Each support arm of a pallet stacker ends in an 85 mm load wheel, and this part, one on each side of the wheel, carries the wheel's 25 mm axle on the arm. Measured from the axle, the arm is a steel bar 130 mm wide that ends 52 mm behind it and reaches from 17.5 mm below to 37.5 mm above; the floor lies 42.5 mm below, the lowered fork's underside 41.5 mm above, and the fork's legs stand 86.5 mm either side of the wheel's middle, where the axle's ends need about 5 mm beyond the part. A wheel takes up to 9 kN on indoor concrete, half of it on each part, and 1,600 are needed a year.

Between the arm's side, 65 mm from the middle, and the fork's leg at 86.5 there is room for a plate and the axle's end, so the part is a flat 12 mm plate. It is laser-cut from S355 and laps the arm's side over 98 mm of length. Its long edges lie flush with the arm's and leave no corner for a fillet, so two upright fillet welds hold it, each 55 mm long with a 4 mm throat: one down the plate's rear edge, one in the corner at the arm's end. The front one takes the most, 4.5 x 150 / 98 = 6.9 kN, which is 31 MPa on its 220 mm².

Where the arm ends, 4.5 kN at 52 mm make 234 N m. The plate is about 58 mm high there (6,700 mm³) and sees 35 MPa. The axle bears on 25 x 12 mm with 15 MPa.

The top edge is level with the arm, 4 mm under the fork. Under the axle the plate dips to 30.5 mm below centre, which leaves 18 mm of metal below the hole and 12 mm above the floor. Ahead of the wheel it runs on to 138 mm with a rising lower edge.

The axle hole is reamed after welding, in line with its partner, because weld heat would pull two finished holes out of line. The program shows it finished at 25 mm; the laser cuts it at 23 mm, which leaves 1 mm a side to bore and ream.

CAD program (build123d, mm):

```python
"""Wheel cheek."""

import math
from build123d import *

ARM_Z = 25
LOAD_D = 85
CHEEK_T = 12
CHEEK_TOP = 80
AXLE_D = 25
SIDE = Plane.XZ


def outline(points):
    """A closed outline through (u, v), or (u, v, corner radius)."""
    with BuildSketch() as sketch:
        Polygon(*[p[:2] for p in points], align=None)
        for u, v, radius in (p for p in points if len(p) > 2):
            fillet(sketch.vertices().sort_by_distance((u, v, 0))[0], radius)
    return sketch.sketch


def discs(d, points=((0, 0),)):
    with BuildSketch() as sketch:
        with Locations(*points):
            Circle(d / 2)
    return sketch.sketch


def pad(on, sketch, depth, mode=Mode.ADD, taper=0):
    extrude(on * sketch, abs(depth), dir=on.z_dir * math.copysign(1, depth), taper=taper, mode=mode)


def pocket(on, sketch, depth=None):
    """Cuts to a depth along the plane's normal, or through all."""
    pad(on if depth else on.offset(-2500), sketch, depth or 5000, Mode.SUBTRACT)


def drill(on, d, points=((0, 0),), depth=None):
    pocket(on, discs(d, points), depth)


with BuildPart() as part:
    axle = LOAD_D / 2
    pad(SIDE, outline([(-150, ARM_Z - axle), (-60, ARM_Z - axle, 30), (-22, 12 - axle, 20), (22, 12 - axle, 20), (50, 24 - axle, 30), (105, 24 - axle, 20), (138, 38 - axle), (138, CHEEK_TOP - axle, 8), (-150, CHEEK_TOP - axle)]), CHEEK_T)
    drill(SIDE, AXLE_D)

result = part.part
```
